A worn load frame has a 2 mm aluminium back plate with a load bracket behind it. This part sits on the plate's front face, where the bracket's two upper screws pull.

Datum: the point midway between those screws, on the plate's front face.

- The bracket has two M5 threads, 33 mm left and right of the datum; the plate's holes are 5.5 mm.
- Between them the plate is pressed back into an upright trough, about 50 mm wide at its mouth. Its flanks must not spread.
- Each screw pulls rearward with up to 1.35 kN; spread this over the thin plate.
- The plate is flat for 45 mm to each side.
- A belt's upper edge lies 9 mm below the datum.
- A pad for the wearer's back lies 6.5 mm in front of the plate. Nothing may press through it.
- Sweat and rain.
- 200 a year.

The part has to bridge the trough and spread two screw pulls, within 6.5 mm of depth. A flat bar of 86 × 16 × 5 mm does both and stays inside the plate's flat zone and above the belt.

I mill it from 7075-T6 flat stock in two set-ups and anodise it black against sweat.

The screws sit in 90° countersinks, 11.2 mm across, so no head stands out toward the pad. The countersink is 2.85 mm deep, which leaves 2.15 mm of straight hole beneath it. Beyond the trough, whose rounded edges take another 3 mm a side, each end presses on roughly 15 × 16 mm of plate, less the screw's hole, so 1.35 kN gives about 6 MPa.

A 48 × 8 mm window lightens the middle. The two strips beside it, each 4 mm high and 5 mm thick, still tie the flanks together. The window ends 3.4 mm short of the countersinks. The front outer edge is rounded to 2 mm and the corners to 6 mm, to spare the pad.

The part in build123d (millimetres):

```python
"""Backing bar."""

from build123d import *

PLATE_HOLE = 5.5
EAR_Y = 39
EAR_T = 12
BACKING, BACKING_WINDOW, BACKING_Z, BACKING_SCREW, BACKING_EDGE_R = (86, 16, 5), (48, 8), 1044, (5, 16), 2  # spreads the upper screws' pull, and ties the trough's flanks
SCREW_Y = EAR_Y - EAR_T / 2
BRACKET_SCREWS, BACKING_SCREWS, BRACKET_DOWELS = ([(s * SCREW_Y, z) for z in levels for s in (1, -1)] for levels in ((988, 1016), (BACKING_Z,), (1002,)))
SUNK_HEAD = 2.24  # of an ISO 10642 screw, in diameters


def slot(length, width):
    with BuildSketch() as shape:
        SlotOverall(length, width)
    return shape.sketch


with BuildPart() as bar:
    with BuildSketch():
        RectangleRounded(*BACKING[:2], 6)
    extrude(amount=BACKING[2])
    fillet(bar.edges().group_by(Axis.Z)[-1], BACKING_EDGE_R)
    extrude(slot(*BACKING_WINDOW), BACKING[2], mode=Mode.SUBTRACT)
    with Locations(*[(y, z - BACKING_Z, BACKING[2]) for y, z in BACKING_SCREWS]):
        CounterSinkHole(PLATE_HOLE / 2, SUNK_HEAD * BACKING_SCREW[0] / 2, counter_sink_angle=90)  # ISO 10642, M5

result = bar.part
```
